Your part is the adjusting screw that throttles the air leaving an end cushion. A fitter sets it from above with a 0.5 x 3 mm screwdriver while the cylinder is under pressure, so it must neither leak nor come out.

Heights are from the seat, the sharp upper edge of a 2.5 mm hole that runs 4.7 mm further down. Above it the bore is 5 mm, with air entering from the side at 1.2 mm. At 7.1 mm the bore begins to widen towards the thread, so the seal must stay below that. From 8.2 to 17.3 mm the hole is threaded M6 x 0.5. At 17.3 mm lies a washer with a 4.3 mm hole, held by a circlip, which is the upper stop.

It should go from shut to wide open in four to five turns. Peak pressure is about 26 bar. Each cylinder has two, so 4,000 a year.

Everything here is round, small and threaded, so it is turned from free-cutting brass, which runs well in an aluminium thread.

The tip is a cone from 1.5 to 3 mm over 3 mm of length. It meets the 2.5 mm seat 2 mm above its point. The whole needle is 17 mm long, so its head is 15 mm up when shut and meets the washer after 2.3 mm, or 4.6 turns. By then the tip has left the seat.

Above the cone a 3 mm neck keeps the side inlet open. Then comes a 4.9 mm shank in the 5 mm bore, with a groove down to 3.5 mm. That leaves 0.75 mm for a 1 mm O-ring, a squeeze of a quarter, which seals and also stops the needle from turning by itself. At 26 bar the air lifts it with 2.6 x 19.6 = 51 N, little for 6.5 mm of thread. The slot is 0.6 mm wide and 1.2 mm deep.

The model, in FreeCAD:

```python
"""Cushion needle."""

import FreeCAD as App
import Part
from FreeCAD import Vector

NEEDLE_THREAD = (6, 0.5)
SMALL_GLAND_W = 1.5
NEEDLE_L = 17
NEEDLE_HEAD = 6.5
NEEDLE_STEPS = [(1.5, 0), (3, 3), (3, 4), (4.3, 4), (4.9, 4.3), (4.9, NEEDLE_L - NEEDLE_HEAD)]  # diameter, height over the tip
NEEDLE_GLAND_Z, NEEDLE_GLAND_D = 6, 3.5
NEEDLE_SLOT = (0.6, 1.2)  # for an ISO 2380 blade 0.5 x 3, which turns freely inside washer and circlip


def turned(steps):
    """Revolves a profile of (diameter, z) about z."""
    points = [Vector(d / 2, 0, z) for d, z in steps]
    face = Part.Face(Part.makePolygon(points + points[:1]))
    return face.revolve(Vector(0, 0, 0), Vector(0, 0, 1), 360)


def gland(z, d, width=SMALL_GLAND_W):
    """A groove with its middle at z, down to the diameter d."""
    base = Vector(0, 0, z - width / 2)
    return Part.makeCylinder(d, width, base).cut(Part.makeCylinder(d / 2, width, base))


NEEDLE_PROFILE = NEEDLE_STEPS + [(NEEDLE_THREAD[0], NEEDLE_L - NEEDLE_HEAD + 0.5), (NEEDLE_THREAD[0], NEEDLE_L)]

needle = turned([(0, 0), *NEEDLE_PROFILE, (0, NEEDLE_L)])
needle = needle.cut(gland(NEEDLE_GLAND_Z, NEEDLE_GLAND_D))
slot_w, slot_depth = NEEDLE_SLOT
needle = needle.cut(Part.makeBox(2 * NEEDLE_THREAD[0], slot_w, slot_depth,
                                 Vector(-NEEDLE_THREAD[0], -slot_w / 2, NEEDLE_L - slot_depth)))

result = needle
Part.show(result)
```
